This part holds the steered, driven tail wheel of a robotic mower under its steering column. Heights are from the ground, on the column's axis. The stainless column ends in a 14 mm spigot, with a flat 5.5 mm from its axis, which reaches down to z = 103 and stays in this part for good. The wheel is 96 mm in diameter and 78 mm wide, with its axle at z = 48. The axle has shoulders 92 mm apart, and a nut at each end clamps this part against them. The axle ends are M10 × 1 with two flats 8 mm apart, and they react up to 4 N m, an 83 N push at the ground. A 4 mm lead leaves the axle beside the tyre and must pass up to the column. The wheel comes in from below after the column is fitted. Wet grass and fertiliser all season; 20,000 a year.

One strip of stainless 304, blanked and bent into a U, does this without any joint except the weld to the column. The legs stand 92 mm apart inside, which leaves 7 mm beside the tyre for the 4 mm lead, and the crown clears the tyre by 7 mm.

The drive push twists the crown: 83 N × 105 mm, shared by two halves, is 4.4 N m each. In a strip 36 × 3.04 mm that gives 3T/(bt²) = 40 MPa, far below yield. The legs taper to 24 mm at their ends, where the load is lower.

Each leg has a slot 8.2 mm wide, open at the bottom, so the wheel lifts straight in and the axle's flats take the motor's reaction. The column hole is a D of 14.2 mm, which sets the column's angle before welding. The bends have an inside radius of one sheet thickness, so the steel doesn't crack.

The part in FreeCAD (millimetres):

```python
"""Fork."""

import math
import FreeCAD as App
import Part
from FreeCAD import Vector

SIDES = (-1, 1)


def polar(r, degrees, at=(0, 0)):
    return at[0] + r * math.cos(math.radians(degrees)), at[1] + r * math.sin(math.radians(degrees))


def both(half):
    """The corners on the right side, and their mirror images."""
    return [*half, *[(x, -y, *rest) for x, y, *rest in reversed(half) if y]]


def front(half):
    """A front outline (y, z) from its right half."""
    return [*half, *[(-y, *rest) for y, *rest in reversed(half) if y]]


REAR_R = 48
FORK_T, FORK_W, FORK_SPAN, FORK_Z, FORK_END = 3.04, 36, 92, 103, 35
SPIGOT_FLAT = 5.5
FORK_BORE = 14.2

XY = App.Rotation()
XZ = App.Rotation(Vector(1, 0, 0), 90)
YZ = App.Rotation(Vector(1, 1, 1), 120)


def outline(corners, z=0):
    """A closed wire through corners (x, y, radius)."""
    spots = [Vector(c[0], c[1], z) for c in corners]
    bends = []
    for k, spot in enumerate(spots):
        radius = corners[k][2] if len(corners[k]) > 2 else 0
        if radius:
            come = (spot - spots[k - 1]).normalize()
            go = (spots[(k + 1) % len(spots)] - spot).normalize()
            half = math.acos(come.dot(go)) / 2
            leg = radius * math.tan(half)
            middle = spot + (go - come).normalize() * (radius * (1 / math.cos(half) - 1))
            bends.append((spot - come * leg, middle, spot + go * leg))
        else:
            bends.append((spot,))
    edges = []
    for bend, following in zip(bends, bends[1:] + bends[:1]):
        if len(bend) > 1:
            edges.append(Part.Arc(*bend).toShape())
        edges.append(Part.LineSegment(bend[-1], following[0]).toShape())
    return Part.Wire(edges)


def prism(corners, z0, z1, on=XY):
    """An outline drawn from z0 to z1."""
    solid = Part.Face(outline(corners, z0)).extrude(Vector(0, 0, z1 - z0))
    solid.Placement = App.Placement(Vector(0, 0, 0), on)
    return solid


def across(corners, y0, y1):
    """A side outline (x, z) drawn across from y0 to y1."""
    return prism(corners, -y0, -y1, XZ)


def along(corners, x0, x1):
    """A front outline (y, z) drawn along from x0 to x1."""
    return prism(corners, x0, x1, YZ)


FORK_LEG = [(-FORK_W / 2, FORK_Z - 10), (-12, FORK_END, 4), (-4.1, FORK_END, 1), (-4.1, REAR_R + 5.1, 1), (4.1, REAR_R + 5.1, 1), (4.1, FORK_END, 1), (12, FORK_END, 4), (FORK_W / 2, FORK_Z - 10)]


def fork_hole():
    """A D whose flat looks toward +x and clocks the column."""
    r = FORK_BORE / 2
    edge = math.degrees(math.acos((SPIGOT_FLAT + 0.05) / r))
    return both([(*polar(r, edge), 0), (*polar(r / math.cos(math.radians(45 - edge / 2)), 45 + edge / 2), r - 0.05), (-r, r, r - 0.05)])


def make_fork():
    y, top = FORK_SPAN / 2, FORK_Z + FORK_T
    fork = along(front([(y, FORK_Z, FORK_T), (y, FORK_Z - 10), (y + FORK_T, FORK_Z - 10), (y + FORK_T, top, 2 * FORK_T)]), -FORK_W / 2, FORK_W / 2)
    fork = fork.multiFuse([across(FORK_LEG, s * y, s * (y + FORK_T)) for s in SIDES]).removeSplitter()
    return fork.cut(prism(fork_hole(), FORK_Z - 1, top + 1))


result = make_fork()
Part.show(result)
```
